- Seals the door of an electrical cabinet on a floor grinder against concrete dust and water mist.
- The door covers a flat steel frame. The sealing face is 444 mm wide, 388 mm high and 26 mm broad all round, with 10 mm radii at the inner corners.
- Twelve M5 screws hold the door, 14 mm in from the outer edge. From the middle they lie at 208 mm to each side and 60 or 180 mm up and down, and at 70 mm to each side and 180 mm up and down.
- Each screw passes through a steel spacer, 10 mm across and 2 mm thick, which sets the gap between door and frame.
- The door is a 2 mm sheet and must not bow between screws.
- It is opened for service only. Ambient up to 40 °C, warmer inside.
- Annual need: 400.

A 2 mm door bows if the seal pushes hard, so the seal has to be soft: closed-cell EPDM foam, which also keeps water from soaking through. Steel spacers fix the gap at 2 mm. Foam 3 mm thick is squeezed by a third, whatever the fitter's torque.

I cut it as one closed frame from sheet, on a steel-rule die. Strips would be cheaper in foam, but each corner would be a joint that can leak. The die is cheap enough for 400 a year, and cuts the holes in the same stroke.

The frame uses the full 26 mm of the sealing face. Twelve holes of 10.5 mm clear the spacers. Nearly 7 mm of foam stays unbroken inside each hole and almost 9 mm outside, so no hole breaks the seal from edge to edge. The foam can't stop water that creeps along a screw itself, as the threads go right through the frame into the cabinet: each screw is set with sealant, and gets fresh sealant whenever the door has been opened. No screw is more than 140 mm from the next, which keeps the thin door down on the foam.

The part in FreeCAD (millimetres):

```python
"""Door gasket. Closed-cell EPDM foam, drawn at its free thickness."""

import FreeCAD as App
import Part
from FreeCAD import Vector


def corners(x, y, centre=(0, 0)):
    return [(centre[0] + i * x, centre[1] + j * y) for i, j in ((1, 1), (-1, 1), (-1, -1), (1, -1))]


CABINET_X = 222
CABINET_Z = (500, 950)
FRAME_W = 26
GASKET_T = 3
DOOR_SILL = 62  # the door's lower edge lies so far above the cabinet's bottom
DOOR_MID = (sum(CABINET_Z) + DOOR_SILL) / 2
DOOR_HALF = CABINET_Z[1] - DOOR_MID
DOOR_BOLTS = corners(CABINET_X - 14, DOOR_HALF - 14) + corners(70, DOOR_HALF - 14) + corners(CABINET_X - 14, 60)
DOOR_SPACER = (5.3, 10, 2)  # bore, outside, thickness: the screws bear on these, and the gasket is squeezed by a third


def rounded_plate(x, y, r, t, centre=(0, 0)):
    plate = Part.makeBox(x, y, t, Vector(centre[0] - x / 2, centre[1] - y / 2, 0))
    return plate.makeFillet(r, [e for e in plate.Edges if e.BoundBox.ZLength > t / 2])


def round_cuts(at, d, t):
    return [Part.makeCylinder(d / 2, t + 2, Vector(x, y, -1)) for x, y in at]


t = GASKET_T
d = DOOR_SPACER[1] + 0.5
sill = 0

frame = rounded_plate(2 * CABINET_X, 2 * DOOR_HALF + sill, 2, t, (0, sill / 2))
opening = rounded_plate(2 * (CABINET_X - FRAME_W), 2 * (DOOR_HALF - FRAME_W), 10, t + 2)
opening.translate(Vector(0, 0, -1))
frame = frame.cut([opening] + round_cuts(DOOR_BOLTS, d, t))

result = frame
Part.show(result)
```
